- Protects cable harnesses where they pass down through a steel plate in a robot.
- Plate: 20 mm thick, with a plain 36 mm hole.
- The harnesses are threaded through with their plugs on, and need 28 mm clear.
- Fitted by hand from above; the underside can't be reached with a tool later.
- Around the hole on top: the wall of a round cap begins 19.6 from the hole's centre, and a sheet-metal foot 20 from it.
- Below the plate there is free space for 10 mm.
- No load but the cables' rubbing; dry, warm air. 400 a year, two per robot.

A snap-in bush needs no tool. A rim on top stops it, and barbed fingers catch under the plate.

The bore is 32, so the plugs pass with 4 mm to spare. Outside, 35.8 slips into the hole, which leaves a wall of 1.9. The rim is 39 across: its edge at 19.5 just clears the cap's wall at 19.6. It is 2 mm high.

Eight slits, 1 wide and 18 long, make eight fingers. Their barbs stand 0.5 outside the hole's edge and catch 1.3 below a plate of 20. Bending each finger in by that 0.5 strains the acetal by roughly 1%, which it stands. A cone at the tip, 4 mm below the plate, squeezes the fingers as the bush is pushed in.

Rolled plate of 20 may be 1 over, and paint adds up to 0.2, which makes 21.2: barbs set for 20.4 would stay in the hole and not catch. These are set for 21.3. Under a plate of 20 the bush can lift by 1.3, but it still covers both edges of the hole. The slits are narrow because the motors' single wires, 2 to 3 thick, could lie in a slit 4 wide and chafe on the plate's lower edge. A slit of 1 keeps them out, and the fingers close it by only 0.4 as they bend.

Acetal is smooth against cable jackets. At this number the bush is turned and parted off, then slit, without a mould.

CAD program (CadQuery, mm):

```python
"""Cable bush. Barbed fingers catch under the plate."""

import cadquery as cq

LEAD_IN = 0.5
PLATE_T = 20
CABLE_HOLE_D = 36
BUSH_BORE = 32
BUSH_BARB, BUSH_PLAY, BUSH_NOSE, BUSH_FINGERS, BUSH_SLIT, BUSH_SLIT_L = 0.5, 1.3, 4, 8, 1, 18  # the play allows for thick plate and paint; the slits keep out single wires


def spin(points):
    """Revolves a half section, given as (diameter, z), about z."""
    return cq.Workplane("XZ").polyline([(d / 2, z) for d, z in points]).close().revolve(360, (0, 0, 0), (0, 1, 0))


BUSH_TIP, BUSH_CATCH, BUSH_SEAT_D, BUSH_BARB_D, BUSH_RIM_D = -PLATE_T - BUSH_NOSE, -PLATE_T - BUSH_PLAY, CABLE_HOLE_D - 0.2, CABLE_HOLE_D + 2 * BUSH_BARB, CABLE_HOLE_D + 3
BUSH_RAMP = [(CABLE_HOLE_D - 1, BUSH_TIP), (BUSH_BARB_D, BUSH_CATCH - LEAD_IN)]

bush = spin([
    (BUSH_BORE, BUSH_TIP + LEAD_IN),
    (BUSH_BORE + 2 * LEAD_IN, BUSH_TIP),
    *BUSH_RAMP,
    (BUSH_BARB_D, BUSH_CATCH),
    (BUSH_SEAT_D, BUSH_CATCH),
    (BUSH_SEAT_D, 0),
    (BUSH_RIM_D, 0),
    (BUSH_RIM_D, 2),
    (BUSH_BORE, 2),
])

slit = cq.Workplane("XY", origin=(0, 0, BUSH_TIP)).box(BUSH_RIM_D, BUSH_SLIT, BUSH_SLIT_L, centered=(True, True, False))
for i in range(BUSH_FINGERS // 2):
    bush = bush.cut(slit.rotate((0, 0, 0), (0, 0, 1), i * 360 / BUSH_FINGERS))

result = bush
```
